- Soft layer between a small glass door and the metal that clamps its hinge. One lies on each face of the glass.
- Glass: 5 mm thick, with two 9 mm holes 50 mm apart. Datum: midway between them.
- A metal sleeve 6.5 mm across passes through each hole and must not touch the glass.
- The clamp closes to a fixed gap of 1.0 mm on each face. One side is a plate 65.5 mm high, ending 7 mm beyond the holes' line; the other is two round heads, 14 mm across.
- Each hole carries up to 44 N sideways when the door hangs open.
- Chamber gas must not leak out through the holes.
- 37 °C and humid; 180 °C when sterilising; ethanol.
- Six to a cabinet: 6,000 a year.

Glass must not meet metal, either on its faces or inside its holes, so the pad does both jobs: a flat strip with two collars. Silicone bears the 180 °C and stays soft. At 6,000 a year a small two-plate press mould pays for itself.

The strip is 14 x 65 mm, as wide as the clamp's heads and just inside the hinge plate's height. It is 1.25 mm thick, so the fixed 1.0 mm gap squeezes it by a fifth, which seals the holes without depending on how hard someone tightens the screws.

The collars are 9 mm outside and 6.5 mm inside, filling the space between sleeve and glass. Each is 2.2 mm high. Two pads meet from opposite faces, 4.4 mm in 5 mm of glass, so the collars don't butt and hold the strips off as the pads go on. Closing the clamp pushes each collar 0.25 mm deeper, which leaves 0.1 mm between them. At 180 °C they grow by about 0.2 mm and touch, but the clamp's gap is fixed, so the strips stay squeezed.

The model, in OpenSCAD:

```openscad
// Glass pad.

$fn = 96;

SEAM = 0.3;
PANE_T = 5;
PAD_T = 1;
FORK_HOLES = 50;
BUSH_HOLE = 9;
CLAMP_D = 6.5;

eps = 0.01;
slab_t = 1.25 * PAD_T;
bush_h = PANE_T / 2 - SEAM;

module pair(x, pitch, z = 0) {
    for (y = [-pitch / 2, pitch / 2])
        translate([x, y, z]) children();
}

module slab(w, l, r, t) {
    linear_extrude(height = t)
        offset(r = r)
            square([w - 2 * r, l - 2 * r], center = true);
}

difference() {
    union() {
        translate([0, 0, -slab_t])
            slab(14, FORK_HOLES + 15, 3, slab_t);
        // bosses start inside the slab
        pair(0, FORK_HOLES, -slab_t / 2)
            cylinder(h = bush_h + slab_t / 2, r = BUSH_HOLE / 2);
    }
    pair(0, FORK_HOLES, -slab_t - eps)
        cylinder(h = slab_t + bush_h + 2 * eps, r = CLAMP_D / 2);
}
```
